This is the box behind the front of a shallow van drawer for 25 kg of tools. Datum: the front's outer face, its lower edge and its middle.

The front is a 1 mm pan, 443 × 108, open to the rear; the box is welded inside it. A finger pull, 96 × 31 behind the front and centred 47.5 up, needs 4 mm round it. Slides stand 212.75 either side of the middle. Their 4 mm rivets are 24 up, at 77 and 307 back.

A lock tooth, 23 to 26 back, comes down from 215.5 outward, to 80.5 up, and must catch the box 27.5 back. Something must also lie under the tooth, at 85 up, until the drawer is 330 out. The posts leave 448 between them, and the cabinet's back is at 359. Cornering pulls a locked drawer with up to 284 N. 1,500 a year.

The tooth needs something to catch outside the box's wall, so each side's top edge turns out into an 8.5 mm rim, 85 mm up. The rims start 27.5 mm back and end at 356.5, so they stay under the tooth to the end of travel. They pass the posts with 2.75 mm a side. The tooth laps the rim by 5.75 mm, so 284 N gives 284 / 5.75 = 49 MPa on 1 mm sheet.

The box is 425.5 mm wide, folded from one piece of 1 mm DC01 steel. Tabs 20 mm long on the front and back walls are spot welded inside the sides. The back has a rim too. The floor lies 6 mm above the front's lower edge, so it can sag under load without showing or rubbing.

The front wall has a 104 × 39 mm window for the pull, and each side two 4.2 mm rivet holes. Laser, press brake and powder coat.

The part in CadQuery (millimetres):

```python
"""Top drawer box."""

import cadquery as cq

T = 1  # shells, drawers, trays, shelves and lids
BEND = 1  # inside radius of every bend
EDGE = BEND + T  # from a face to the end of its bend
LAP = 20  # spot-welded flanges
LAP_GAP = 0.1  # a corner tab swings in so far from its wall, and the electrodes close the gap
WIDTH = 1016
MODULE_W = WIDTH / 2
HAT_H = 27
LIGHT_DEEP = 12.7  # 45 kg a pair, 34 under the cabinet's wide drawers, which weigh 29 when full
TRAVEL = 330
DRAWER_HOLES = (35, 265)
SLIDE_Y, SLIDE_UP = 42, 24  # its front end; its middle above a front's lower edge
TAB_OUT = 0.55
SLIDE_IN = T + HAT_H  # its back from the shell's outside
RIVET_HOLE = 4.2
MOVING_RIVET_Y = [SLIDE_Y + y for y in DRAWER_HOLES]
BOX_W = MODULE_W - 2 * (SLIDE_IN + LIGHT_DEEP + TAB_OUT)
FLOOR_UP = 6
BOX_H = (155, 120, 85)
RIM_W, RIM_Y = 8.5, 27.5  # the sides' rims, whose front ends the lock bar catches
BOX_END = RIM_Y + TRAVEL - T  # the rims lie under the bar's teeth to the end of the travel, so an open drawer blocks the key
PULL_UP = 50
GRIP_W = 92
GRIP_H = 27
GRIP_R = 3
GRIP_DOWN = 2.5
PULL_WALL = 2
PULL_LIP = 4
FRONT = "XZ"  # x across, y up, its normal toward the user


def folded(plane, line, length, middle=0):
    """Sheet bent at right angles along a line. The line is one face, with the metal on its left."""
    face = [cq.Vector(*point) for point in line]
    left = [cq.Vector(a.y - b.y, b.x - a.x).normalized() * T for a, b in zip(face, face[1:])]
    back = [point + a + b for point, a, b in zip(face, [cq.Vector()] + left, left + [cq.Vector()])]
    section = cq.Sketch().polygon([*face, *back[::-1], face[0]])
    for one, other, a, b in zip(face[1:], back[1:], left, left[1:]):
        inner, outer = (other, one) if a.cross(b).z > 0 else (one, other)
        for corner, radius in ((inner, BEND), (outer, BEND + T)):
            nearest = cq.selectors.NearestToPointSelector(corner.toTuple())
            section = section.reset().vertices(nearest).fillet(radius)
    return (
        cq.Workplane(plane)
        .workplane(offset=middle)
        .placeSketch(section.reset())
        .extrude(length / 2, both=True)
    )


def channel(width, height):
    return [(-width / 2, height), (-width / 2, 0), (width / 2, 0), (width / 2, height)]


def lapped_pan(width, depth, height):
    """Four high walls folded up from a floor; tabs on the front and back walls are spot welded inside the sides."""
    x, y = width / 2 - T - LAP_GAP, depth / 2
    low = EDGE + T
    sides = (
        cq.Workplane(origin=(0, 0, EDGE))
        .pushPoints([(-(width - T) / 2, 0), ((width - T) / 2, 0)])
        .box(T, depth, height - EDGE, centered=(True, True, False))
    )
    return (
        folded("XY", [(x, y - LAP), (x, y), (-x, y), (-x, y - LAP)], height - low, (low + height) / 2)
        .mirror(FRONT, union=True)
        .union(folded("YZ", channel(depth, height), 2 * (x - EDGE)))
        .union(folded(FRONT, channel(width, height), depth - 2 * EDGE))
        .union(sides)
    )


height = BOX_H[2]

x, back, rim = BOX_W / 2, BOX_END - RIM_W, height - T

rivet_holes = (
    cq.Workplane("YZ")
    .pushPoints([(y, SLIDE_UP) for y in MOVING_RIVET_Y])
    .circle(RIVET_HOLE / 2)
    .extrude(BOX_W, both=True)
)

pull_cutout = (
    cq.Workplane(FRONT)
    .center(0, PULL_UP - GRIP_DOWN)
    .rect(GRIP_W + 2 * (PULL_WALL + PULL_LIP), GRIP_H + 2 * (PULL_WALL + PULL_LIP))
    .extrude(-2 * T)
    .edges("|Y")
    .fillet(GRIP_R + PULL_WALL + PULL_LIP)
)

result = (
    folded(FRONT, [(x, rim - LAP), (x, rim), (x + RIM_W, rim)], BOX_END - RIM_Y, -(RIM_Y + BOX_END) / 2)
    .mirror("YZ", union=True)
    .union(lapped_pan(BOX_W, back - T, height - FLOOR_UP - EDGE).translate((0, (T + back) / 2, FLOOR_UP)))
    .union(folded("YZ", [(back, rim - LAP), (back, rim), (BOX_END, rim)], BOX_W - 4 * EDGE))
    .cut(rivet_holes)
    .cut(pull_cutout)
)
```
